Each end of a vacuum chamber made of 210 × 3 mm tube, which may be 0.5% oversize, needs a flange for an ISO-K200 joint: 240 mm outside, 12 mm thick, with a 213 mm recess for a centring ring. A 5.3 mm O-ring lies outside that ring and is squeezed to 3.9 mm by a metal stop ring of 225.6 to 232.6 mm diameter; six claws press on the flange's back, at different angles at the two ends, with teeth between 225.6 and 233 mm diameter that reach 2 mm in. The joint must hold 6.7 × 10⁻⁷ mbar among metal-organic vapours, under 3.7 kN of air load that presses it shut; 20 flanges are needed a year.

A standard ISO-K face, a welded tube and claws at any angle all ask for a round part, so I turn it from a ring of 304L, which welds well and can be electropolished.

The back has a continuous groove, 225 to 235 mm in diameter and 2 mm deep. Claws can sit anywhere in it, so one flange serves both ends. The groove lies straight over the metal stop ring, so the claws' force passes through without bending the flange.

The tube stands 4 mm deep in a socket of about 211 mm, wide enough for tube that is half a per cent over size. Between socket and centring recess 3.5 mm of metal remains as the tube's stop. The 204 mm bore matches the tube's inside, and the joint is welded there, so that no gap opens to the vacuum.

Rim and groove edges are broken by 0.3 mm.

The part in build123d (millimetres):

```python
"""Chamber flange. ISO-K200."""

from build123d import *

CUT = Mode.SUBTRACT
EDGE_BREAK = 0.3  # on cut edges that a hand meets
CHAMBER_D = 210
CHAMBER_WALL = 3
ISO200 = (240, 213)
ISO_T = 12
ISO_RECESS = 4.5
SOCKET = 4
CLAW_GROOVE, CLAW_TOOTH, RIM_GROOVE, RIM_GROOVE_Z = (15, 5), 2, 2, (4.5, 7.5)  # diameters under the outside; depths


def turn(profile, mode=Mode.ADD, at=Location()):
    """Revolves (radius, z) points about z."""
    with BuildSketch(Plane(at * Plane.XZ.location)) as section:
        with BuildLine():
            Polyline(profile, close=True)
        make_face()
    revolve(section.sketch, Axis.Z.located(at), mode=mode)


def rod(d, start, end, points=((0, 0),), plane=Plane.XY, mode=Mode.ADD):
    with BuildSketch(plane.offset(start)) as section:
        with Locations(*points):
            Circle(d / 2)
    extrude(section.sketch, end - start, mode=mode)


def drill(d, start, end, points=((0, 0),), plane=Plane.XY):
    rod(d, start, end, points, plane, CUT)


def groove(inner, outer, z0, z1, at=(0, 0)):
    turn([(inner / 2, z0), (outer / 2, z0), (outer / 2, z1), (inner / 2, z1)], CUT, Pos(*at))


def weld_socket(d):
    """Takes unmachined tube that is half a per cent over size."""
    return round(1.005 * d + 0.1, 1)


def iso_flange(size):
    """ISO-K blank: face on z = 0, claw groove in its back, retaining-ring groove round its rim, and the edges of all three broken."""
    d = size[0]
    rod(d, 0, ISO_T)
    groove(d - CLAW_GROOVE[0], d - CLAW_GROOVE[1], ISO_T - CLAW_TOOTH, ISO_T)
    groove(d - RIM_GROOVE, d, *RIM_GROOVE_Z)
    rims = edges().filter_by(GeomType.CIRCLE)
    chamfer(rims.group_by(SortBy.RADIUS)[-1] + rims.group_by(Axis.Z)[-1].sort_by(SortBy.RADIUS)[:2], EDGE_BREAK)


with BuildPart() as piece:
    iso_flange(ISO200)
    drill(CHAMBER_D - 2 * CHAMBER_WALL, 0, ISO_T)
    drill(ISO200[1], 0, ISO_RECESS)
    drill(weld_socket(CHAMBER_D), ISO_T - SOCKET, ISO_T)

result = piece.part
```
